This housing joins a robot's tilt drive to its turning drive. Datum: tilt axis; X forward, Y left, Z up (mm).

- Tilt gearbox: Ø168 body, seat Y 8 facing right, 16 M8 on Ø187, gear room 36 deep. Motor: seat Y 68 facing left, Ø95 spigot, four M8 on Ø130.
- Turning gearbox, upright at X 280: Ø196 body, seat Z −172 facing down, 16 M8 on Ø214, gear room 60 deep. Above it come a Ø95 x 10 bearing, a Ø85 seal and a Ø65 tube. Motor: same flange, seat Z −68, at X 337, Y 82; its pinion has a Ø68 bearing.
- Bracket on top, Z −68: two M8 at X 264 and 296, Y −68.
- Ø44 cable grommet, left side: X 138, Y 74, Z −72.

The flange carries 180 kg at X 280. Drive peaks are 3.0 and 1.8 kN m. Both gear rooms hold oil. 400 a year.

Two gearboxes at right angles, two motors and their oil rooms have to stay aligned, so I make the housing in one piece. It sits at the end of the arm, where weight counts most, hence A356-T6. At 400 a year it is sand cast on its side with three cores, then machined from four sides.

Two cores form the gear rooms. The upright room has a side bay for the offset input gear, which lies 100 mm from the axis. The third core makes a pocket in the right side. Without it, the metal between the rooms would be one solid block, heavy and slow to freeze.

Between the tilt gear room and its motor face, 60 − 36 = 24 mm of floor remains for the motor's threads and the oil ways. The load's weight puts 180 x 9.81 x 0.28 = 494 N m on the tilt seat, but the drive's peak of 3.0 kN m is six times that, and the joint has to hold it. Sixteen M8 case screws hold there, each about 15 mm deep in the aluminium. Of grade 10.9, tightened to 25 kN each and with a friction of 0.15, they carry 16 x 25 x 0.15 x 0.0935 = 5.6 kN m, 1.9 times the peak.

The part in CadQuery (millimetres):

```python
"""Wrist frame."""

import math
import cadquery as cq

WRIST_X = 280
FRONT, LEFT, RIGHT, UP, DOWN = (1, 0, 0), (0, 1, 0), (0, -1, 0), (0, 0, 1), (0, 0, -1)
PITCH = {8: 1.25}
STOCK, DRAFT, LEAD_IN = 4, 2, 1  # machining stock and draft of the castings, chamfer of the seats


def polar(radius, angle):
    return radius * math.cos(math.radians(angle)), radius * math.sin(math.radians(angle))


SMALL = dict(flange=12, circle=130, screw=8, spigot=95, shaft=19)
SPIGOT_H = 7
REDUCERS = {
    "A5": dict(flange_d=206, flange_t=45, body_d=168, back=20, bore_d=30,
               case_screws=dict(count=16, size=8, circle=187, length=60), gear_w=10, first=None),
    "A6": dict(flange_d=232, flange_t=40, body_d=196, back=32, bore_d=67,
               case_screws=dict(count=16, size=8, circle=214, length=55), gear_w=10, first=(2, 30, 70)),
}
MOTOR_SCREW_L = 25
GEAR_GAP = 2


def motor_offset(r):
    module, pinion, gear = r["first"]
    return module * (pinion + gear) / 2


def gear_room(r):
    """How deep a housing is bored for the reducer's body and its spur gears."""
    return r["back"] + (GEAR_GAP + r["gear_w"]) * (2 if r["first"] else 1) + 4


A5_FACE_Y, A6_FACE_Z = 8, -172
A5_MOTOR_Y, A6_MOTOR_Z = 68, -68
A6_MOTOR_ANGLE = 55
A6_MOTOR_X, A6_MOTOR_Y = polar(motor_offset(REDUCERS["A6"]), A6_MOTOR_ANGLE)
SEAT = {
    "A5": cq.Plane((0, A5_FACE_Y, 0), FRONT, RIGHT),
    "A6": cq.Plane((WRIST_X, 0, A6_FACE_Z), FRONT, DOWN),
}
MOTOR_SEAT = {
    "A5": cq.Plane((0, A5_MOTOR_Y, 0), UP, LEFT),
    "A6": cq.Plane((WRIST_X + A6_MOTOR_X, A6_MOTOR_Y, A6_MOTOR_Z), (*polar(1, A6_MOTOR_ANGLE + 90), 0), UP),
}
# From the motor's flange to the reducer's mounting face
MOTOR_DISTANCE = {"A5": A5_MOTOR_Y - A5_FACE_Y, "A6": A6_MOTOR_Z - A6_FACE_Z}
OIL_PLUGS = {"A5": [(0, 71), (0, -71)], "A6": [(62, 112), (-62, 112)]}  # from the motor
GEAR_BAY = (343, 90, 104, -144, -108)  # x, y, diameter, bottom, top
CENTRE_BEARING = (95, 75, 10)  # 61815
PINION_BEARING = (68, 40, 15)  # 6008
WRIST_ROWS = [  # x, bottom, top, right, left, fullness
    (-99, -22, 14, -6, 44, 0.9), (-84, -70, 56, -6, 54, 0.95), (-45, -116, 94, -6, 58, 1), (10, -143, 103, -6, 60, 1),
    (75, -162, 80, -12, 64, 1), (140, -168, 22, -44, 84, 0.95), (205, -168, -44, -90, 122, 0.95), (275, -168, -56, -114, 162, 1),
    (340, -168, -54, -102, 174, 1), (390, -166, -58, -60, 154, 1), (420, -150, -64, -16, 104, 0.95),
]
WRIST_POCKET, WRIST_POCKET_Y = [(56, -140), (156, -150), (160, -98), (204, -90), (130, 4)], 46
WRIST_BUSH, CAP_BUSH_D = (138, 74, -72), 44
UNION_SCREWS = [(x, -68) for x in (-16, 16)]


def turned(profile, plane):
    """A solid of revolution about the plane's normal from (radius, z) corners."""
    solid = cq.Workplane("XZ").polyline(profile).close().revolve(360, (0, 0, 0), (0, 1, 0))
    return cq.Workplane(obj=solid.val().moved(cq.Location(plane)))


def full_section(x, bottom, top, right, left, fullness):
    """An outline across X between an ellipse (0.55) and a rounded box (1), drafted both ways from y = 0."""
    middle, lean, edges = (bottom + top) / 2, math.tan(math.radians(DRAFT)), []
    for y, z, outward in ((left, top, True), (left, bottom, False), (right, bottom, True), (right, top, False)):
        shoulder = z - math.copysign(abs(y) * lean, z - middle)
        poles = [cq.Vector(x, 0, z), cq.Vector(x, y * fullness, shoulder),
                 cq.Vector(x, y, middle + (shoulder - middle) * min(fullness, 0.97)), cq.Vector(x, y, middle)]
        edges.append(cq.Edge.makeBezier(poles if outward else poles[::-1]))
    return cq.Wire.assembleEdges(edges)


def end_draft(at, size, angle=DRAFT):
    """What comes off a flat face that stands across the parting, so that it leans both ways from that point."""
    back = size * math.tan(math.radians(angle))
    return (
        cq.Workplane("XY", origin=at)
        .polyline([(-0.1, 0), (-back, -size), (2, -size), (2, size), (-back, size)])
        .close()
        .extrude(size, both=True)
    )


def face(body, plane, d, stock):
    """Clears the stock above the plane."""
    return on(body, plane).circle(d / 2).cutBlind(stock)


def seat(body, plane, d, depth, start=0):
    """Bores a seat with a lead-in, beginning that deep below the plane."""
    r, top = d / 2, -start
    return body.cut(turned([(0, top - depth), (r, top - depth), (r, top - LEAD_IN), (r + LEAD_IN, top), (0, top)], plane))


def tap(points, d, depth):
    """Blind threaded holes at the points on the stack."""
    return points.cboreHole(d - PITCH[d], d, depth, depth + 2 * PITCH[d])


def on(body, plane):
    """The body with its workplane set to that plane."""
    return body.copyWorkplane(cq.Workplane(plane))


def machine_drive(body, axis, face_d, face_stock, pad_d, pad_stock):
    """What a housing takes for one drive: the reducer's seat and screw ring, the motor's seat, and the oil holes."""
    r, m, pad = REDUCERS[axis], SMALL, MOTOR_SEAT[axis]
    floor, screws = MOTOR_DISTANCE[axis] - gear_room(r), r["case_screws"]
    body = face(body, SEAT[axis], face_d, face_stock)
    body = face(body, pad, pad_d, pad_stock)
    body = seat(body, SEAT[axis], r["body_d"], gear_room(r))
    body = seat(body, pad, m["spigot"], SPIGOT_H + 1)
    # case screws
    body = tap(on(body, SEAT[axis]).polarArray(screws["circle"] / 2, 180 / screws["count"], 360, screws["count"]),
               screws["size"], screws["length"] - r["flange_t"] + 3)
    # motor screws
    body = tap(on(body, pad).polarArray(m["circle"] / 2, 45, 360, 4), m["screw"], MOTOR_SCREW_L - m["flange"] + 3)
    # oil holes and oil ways
    return on(body, pad).pushPoints(OIL_PLUGS[axis]).cboreHole(10.5, 12, 15, floor + 1)


def wrist_skin():
    cheek, ring = REDUCERS["A5"]["flange_d"] / 2 + 4, REDUCERS["A6"]["flange_d"] / 2
    cheek_boss = turned(
        [(0, -8), (cheek - 0.3, -8), (cheek, 0), (cheek - 2, 50), (82, A5_MOTOR_Y + STOCK), (0, A5_MOTOR_Y + STOCK)],
        cq.Plane((0, 0, 0), FRONT, LEFT),
    ).edges(cq.selectors.NearestToPointSelector((0, 50, 0))).fillet(12)
    ring_boss = turned(
        [(0, STOCK), (ring, STOCK), (ring, -76), (70, -98), (0, -98)], SEAT["A6"]
    ).edges(cq.selectors.NearestToPointSelector((WRIST_X, 0, A6_FACE_Z + 76))).fillet(20)
    return (
        cq.Workplane(obj=cq.Solid.makeLoft([full_section(*row) for row in WRIST_ROWS]))
        .cut(end_draft((WRIST_ROWS[-1][0], 0, -110), 120))
        .union(cheek_boss)
        .union(ring_boss)
    )


def wrist_pocket():
    """The pocket in the right side, between the two gear rooms"""
    depth = 110 + WRIST_POCKET_Y
    mouth = cq.Wire.makePolygon([(x, z, 0) for x, z in WRIST_POCKET], close=True)
    mouth = mouth.fillet2D(12, mouth.Vertices())
    floor = mouth.offset2D(-depth * math.tan(math.radians(1.5)))[0].moved(cq.Location((0, 0, -depth)))
    pocket = cq.Solid.makeLoft([mouth, floor], True)
    return cq.Workplane(obj=pocket.moved(cq.Location(cq.Plane((0, -110, 0), FRONT, RIGHT))))


def gear_bay():
    """The room for the input gear beside the hollow reducer"""
    x, y, d, low, high = GEAR_BAY
    return (
        cq.Workplane("XY", origin=(x, y, low))
        .circle(d / 2)
        .extrude(high - low)
        .faces("<Z").edges().fillet(10)
        .faces(">Z").edges().fillet(6)
    )


frame = wrist_skin().cut(gear_bay()).cut(wrist_pocket())

# top face and union bracket
top = cq.Plane((WRIST_X, 0, A6_MOTOR_Z), FRONT, UP)
frame = face(frame, top, 150, 26)
frame = face(frame, cq.Plane((WRIST_X, -82, A6_MOTOR_Z), FRONT, UP), 84, 18)

frame = machine_drive(frame, "A5", REDUCERS["A5"]["flange_d"] + 22, 36, 170, STOCK + 1)
frame = machine_drive(frame, "A6", REDUCERS["A6"]["flange_d"] + 8, STOCK + 1, 164, 16)
frame = tap(on(frame, top).pushPoints(UNION_SCREWS), 8, 17)

# input gear passages
frame = on(frame, MOTOR_SEAT["A5"]).hole(2 * SMALL["shaft"] + 8, MOTOR_DISTANCE["A5"] - gear_room(REDUCERS["A5"]) + 1)
frame = seat(frame, MOTOR_SEAT["A6"], PINION_BEARING[0], A6_MOTOR_Z - GEAR_BAY[4] + 1 - SPIGOT_H, SPIGOT_H + 1)

# centre gear bearing, tube seal and tube passage
room, bore_d = gear_room(REDUCERS["A6"]), REDUCERS["A6"]["bore_d"]
frame = seat(frame, SEAT["A6"], CENTRE_BEARING[0], CENTRE_BEARING[2], room)
frame = seat(frame, SEAT["A6"], bore_d + 18, 10, room + CENTRE_BEARING[2])
frame = on(frame, SEAT["A6"]).hole(bore_d + 2, MOTOR_DISTANCE["A6"] + 1)

# cable hole
bush = cq.Plane(WRIST_BUSH, FRONT, LEFT)
frame = face(frame, bush, 60, 30)
frame = on(frame, bush).hole(CAP_BUSH_D, WRIST_BUSH[1] - WRIST_POCKET_Y + 2)

result = frame
```
